This pinion sits on the motor of a toy quadcopter's rotor and drives the rotor's gear. Distances are from the motor's front face, along its shaft.
- Motor shaft: 1 mm, knurled, 5 mm long. A nose 2.5 mm across stands 0.5 mm proud of the motor's face.
- Driven gear: acetal, 48 teeth, module 0.3, 20° pressure angle, profile shift -0.35, teeth 0.1 module longer than standard. Its teeth lie between 1.6 and 3.6 mm.
- Centre distance: 8.85 mm.
- Torque: 1 mN m running, 1.5 mN m at the current limit.
- Speed: about 31,000 rpm in flight, up to 48,000 unloaded.
- No grease, no service, and fitted by hand press.
- Four per toy, 400,000 a year.

The centre distance settles the tooth count: 8.85 x 2 / 0.3 = 59, less 48, leaves 11. Eleven standard teeth would be undercut at the root. A shift of +0.35 all but avoids that, and because it cancels the gear's -0.35 the centres stay put.

The pinion is moulded in nylon. Unlike plastics wear better against each other than acetal on acetal, and nylon bears the press fit: a 0.95 mm bore on a 1 mm shaft stretches it by about 5%. The wall from bore to tooth root is still 0.87 mm.

It is 3.4 mm long. Set 0.7 mm off the motor's face, it clears the nose and overlaps the gear's 2 mm teeth at both ends, so it may sit 0.1 mm nearer the motor or 0.2 mm further out. At 0.2 mm nearer it would rub on the nose. The load on the teeth is small: 1.5 mN m at a 1.65 mm radius is 0.9 N. A lead-in at one end of the bore starts it straight on the shaft.

The model, in CadQuery:

```python
"""Rotor pinion. z = 0 is its end next to the motor, 0.7 mm from the motor's front face; +z points out along the shaft."""

import math
import cadquery as cq

MODULE = 0.3
SHIFT = 0.35
BACKLASH = 0.06
LONG_TIP = 0.1  # modules more on the gear's teeth, for centres that stray; the pinion's roots are so much deeper
PINION_TEETH = 11
PINION_L = 3.4
PINION_GRIP = 0.05
ROTOR_MOTOR = (7, 20, 1, 5, 2.5)


def gear_outline(teeth, shift):
    """Involute teeth, one of them on +x."""
    pitch, pressure = MODULE * teeth / 2, math.radians(20)
    higher, deeper = (LONG_TIP, 0) if shift < 0 else (0, LONG_TIP)
    base, tip, root = pitch * math.cos(pressure), pitch + MODULE * (1 + shift + higher), pitch - MODULE * (1.25 - shift + deeper)

    def flank(r, k, way):
        roll = math.acos(min(base / r, 1))
        half = (math.pi / 2 + 2 * shift * math.tan(pressure) - BACKLASH / MODULE / 2) / teeth + math.tan(pressure) - pressure - math.tan(roll) + roll
        angle = 2 * math.pi * k / teeth + way * half
        return r * math.cos(angle), r * math.sin(angle)

    middle = (root + tip) / 2
    outline = cq.Workplane("XY").moveTo(*flank(root, 0, -1))
    for k in range(teeth):
        outline = (
            outline.threePointArc(flank(middle, k, -1), flank(tip, k, -1))
            .lineTo(*flank(tip, k, 1))
            .threePointArc(flank(middle, k, 1), flank(root, k, 1))
        )
        if k < teeth - 1:
            outline = outline.lineTo(*flank(root, k + 1, -1))
    return outline.close()


def bore(d, z0, z1, lead=0.3):
    """A bore along z with a lead-in at z0."""
    way = math.copysign(1, z1 - z0)
    return (
        cq.Workplane("XZ")
        .polyline([(0, z0), (d / 2 + lead / 2, z0), (d / 2, z0 + way * lead), (d / 2, z1), (0, z1)])
        .close()
        .revolve(360, (0, 0), (0, 1))
    )


motor = ROTOR_MOTOR

gear = gear_outline(PINION_TEETH, SHIFT).extrude(PINION_L)
result = gear.cut(bore(motor[2] - PINION_GRIP, 0, PINION_L))
```
